Mains parts sit at the right rear of a clean bench's fan compartment, and need a housing that keeps them from dusty intake air and from drips. It is reached from behind.

In mm, x from the bench's centre, y back from the worktop's front edge, z up from the floor:
- Closed already: right side by the leg at x 530, bottom by the floor at z 71.2, rear by a panel at y 819. The panel's foam, 5 thick, has 16 wide strips centred on x 280 and z 420.
- A rear sill, inner face y 814.8, rises to z 175. It is bent up from the floor with an inside radius of 1.2.
- Power board, 170 x 130, upright, forward face y 730, centre x 405, z 260; six M3 fixings at 80 x 120 pitch.
- C14 inlet at x 340, z 120; its tabs reach forward to y 784.
- A blower hangs above z 483. Three M16 cable glands enter from above at x 380 and 430, y 745, and x 475, y 785.
- M4 earth stud: x 480, z 355, facing back.

Suction outside is 70 Pa. Annual quantity 300.

Leg, floor and rear panel already close three sides, so the bay adds only the other three: a front wall, a left side and a roof. They are one piece of 1.21 mm DC01 steel, laser cut, with two bends and one welded corner, then welded in and powder coated. Suction pulls on the front wall with only 70 x 0.25 x 0.35 = 6 N, so the sheet needs no ribs.

The rear edges of side and roof end at y 816 on the middle of the foam strips, and press into them when the panel closes. A notch low on the side lets it pass the sill's flat face with 0.2 mm to spare. A square corner below the notch would run about 0.5 mm into the bend between floor and sill, and the bay couldn't sit down on the floor. So that corner is cut off at 45°, 1.5 mm along each edge. The gap this leaves at the bend is at most 0.7 mm wide, and the weld closes it.

The front wall is at y 720. That leaves about 63 mm between it and the inlet's tabs, for connectors and the bend of the wires. It also has the six holes for pressed-in standoffs and one for the earth stud.

Three cables come through 16.4 mm holes in the roof, where the glands seal them against air and drips.

The part in CadQuery (millimetres):

```python
"""Bay."""

import cadquery as cq

T = 1.21
RELIEF = 3.2
SEAM = 0.2
WIDTH, LEG_W = 1200, 70
KNEE = WIDTH / 2 - LEG_W
BACK_Y = 816
BASE_Z = 70
SILL_Z = 175
BAY_X, BAY_Y, BAY_Z = 280, 720, 420
POWER_X = 405
POWER_Z = 260
POWER_HOLES = [(x, y) for x in (-80, 0, 80) for y in (-60, 60)]
TERMINAL_X = {"J1": 62, "J2": 25, "J3": -25}
CLINCH_HOLE = {3: 4.2, 4: 5.4, 6: 8.7}
GLAND_HOLE = 16.4
CORNER = 1.5  # cut off the side below its notch
STANDOFFS = [(POWER_X + x, POWER_Z + y) for x, y in POWER_HOLES]
EARTH_AT = (480, 355)  # x and z of the earth stud
BAY_GLANDS = [(POWER_X - TERMINAL_X["J2"], 745), (POWER_X - TERMINAL_X["J3"], 745), (475, 785)]


def folded(plane, base, wall, length, t=T):
    """A strip folded once at the plane's origin, with its base along x and its wall along y."""
    return (
        cq.Workplane(plane)
        .moveTo(0, wall)
        .lineTo(0, 2 * t)
        .tangentArcPoint((2 * t, 0), relative=False)
        .lineTo(base, 0)
        .lineTo(base, t)
        .lineTo(2 * t, t)
        .tangentArcPoint((t, 2 * t), relative=False)
        .lineTo(t, wall)
        .close()
        .extrude(length)
    )


w, h, d = KNEE - BAY_X, BAY_Z - BASE_Z - T, BACK_Y - BAY_Y

# drawn as folded; the corner is then welded shut and dressed
side = folded(cq.Plane((BAY_X, BAY_Y, BAY_Z - h), (1, 0, 0), (0, 0, 1)), w, d, h - RELIEF)
top = folded(cq.Plane((BAY_X + RELIEF, BAY_Y, BAY_Z), (0, 0, -1), (1, 0, 0)), h, d, w - RELIEF)
side_weld = cq.Workplane("XY", origin=(BAY_X, BAY_Y + RELIEF, BAY_Z - h)).box(
    T, d - RELIEF, h - T - SEAM, centered=False
)
top_weld = cq.Workplane("XY", origin=(BAY_X, BAY_Y + RELIEF, BAY_Z - T)).box(
    w, d - RELIEF, T, centered=False
)
bay = side.union(top).union(side_weld).union(top_weld)

# clears the sill
bay = bay.cut(
    cq.Workplane("XY", origin=(BAY_X, BACK_Y, SILL_Z + 0.5))
    .rect(10, 2 * (T + SEAM))
    .extrude(-h)
)

# clears the bend between floor and sill
bay = bay.cut(
    cq.Workplane("YZ", origin=(BAY_X - 5, BACK_Y - T - SEAM, BAY_Z - h))
    .polyline([(-CORNER - 1, -1), (1, -1), (1, CORNER + 1)])
    .close()
    .extrude(10)
)

bay = bay.cut(
    cq.Workplane("XY", origin=(0, 0, BAY_Z - 4))
    .pushPoints(BAY_GLANDS)
    .circle(GLAND_HOLE / 2)
    .extrude(8)
)
back = cq.Workplane("XZ", origin=(0, BAY_Y + 4, 0))
bay = bay.cut(back.pushPoints([EARTH_AT]).circle(4 / 2).extrude(8))
bay = bay.cut(back.pushPoints(STANDOFFS).circle(CLINCH_HOLE[3] / 2).extrude(8))

result = bay
```
